A robot's plastic deck stands over its metal floor, and these props keep the two apart.
- Floor top to deck underside: 52 mm.
- An M3 × 12 screw comes up through the 2 mm floor into every prop.
- Four props also take an M3 × 10 screw from above, through 4.5 mm of deck and washer. The other three only touch the deck.
- Two props pass through 7.5 mm holes in a circuit board and mustn't touch it.
- Worst case: a 133 N payload standing on a single prop.
- All seven should be the same piece, so 210 are needed a year.

A 6 mm round bar leaves 0.75 mm all round in the board's holes and still has 1.5 mm of wall outside an M3 thread. At that threaded section, 133 N over 21 mm² is about 6 MPa, so strength isn't the issue and aluminium does well.

The post is a sawn length of bright bar, faced to 52 mm and tapped at both ends. The outside needs no turning. Length is what matters, since a short post would leave the deck unsupported.

Each thread is 12 mm deep. The lower screw enters 10 mm and the upper one 5.5, so neither bottoms. Both ends are alike, which means a post can't go in upside down. The edges have 0.3 mm chamfers.

The part in CadQuery (millimetres):

```python
"""Deck post."""

import cadquery as cq

SHEET = 2  # thickness of the floor, and of the wall flanges that it lies on
WALL_Z = 67
WALL_H = 51
WALL_TOP = WALL_Z + WALL_H
FLOOR_Z = WALL_Z + SHEET
FLOOR_TOP = FLOOR_Z + SHEET
SPACER_D = 6
SPACER_H = 5
DECK_Z = WALL_TOP + SPACER_H
POST_L, POST_THREAD_L = DECK_Z - FLOOR_TOP, 12

post = (
    cq.Workplane("XY")
    .circle(SPACER_D / 2)
    .extrude(POST_L)
    .edges("%CIRCLE")
    .chamfer(0.3)
    .faces(">Z")
    .workplane()
    .hole(3, POST_THREAD_L)
    .faces("<Z")
    .workplane()
    .hole(3, POST_THREAD_L)
)

result = post
```
